In each pole of a 1600 A air circuit breaker, seven spring-loaded contact fingers rock in a swinging carrier, and one cross pin must hold them all back while the contacts are open. The carrier's cheeks are 3 mm thick and 68 mm apart inside, with a 6 mm hole in each, and they swing between housing walls at least 77.4 mm apart; the fingers stand at 9 mm pitch about the middle, and each bears on the pin 30 mm below its pivot while its spring pushes with about 105 N, 27 mm above the pivot. The fingers strike the pin at every opening, in air at 45 °C, and at one pin a pole we need 3,000 a year.

Seven fingers load this pin at once, and it is only 6 mm thick. Each presses with 105 × 27 / 30 = 95 N, so a cheek carries 332 N, and the moment in the middle is 332 × 34 − 95 × (9 + 18 + 27) = 6,200 N mm. On a section modulus of 21.6 mm³ that is about 285 MPa, before any blow. Mild steel would yield, so the pin is 42CrMo4, turned, hardened and ground; the hard surface also stands up to the fingers' edges.

It is a plain cylinder with a small chamfer at each end. The diameter is 6.04 mm, a press fit in the cheeks. The length of 76.6 mm lets it stand about 1.3 mm out of each cheek and still clear the housing. Should the press fit ever loosen, the housing's walls stop the pin before it can leave a cheek, so it needs no head, groove or clip.

The part in FreeCAD (millimetres):

```python
"""Finger stop."""

import FreeCAD as App
import Part
from FreeCAD import Vector

PRESS = 0.04
POLE_ROOM = 38.7
STOP_PIN_D = 6

lead = 0.4  # lead-in at both ends
d = STOP_PIN_D + PRESS

pin = Part.makeCylinder(d / 2, 2 * POLE_ROOM - 0.8, Vector(0, 0, 0.4 - POLE_ROOM))
rims = [e for e in pin.Edges if isinstance(e.Curve, Part.Circle)]
result = pin.makeChamfer(lead, rims)
Part.show(result)
```
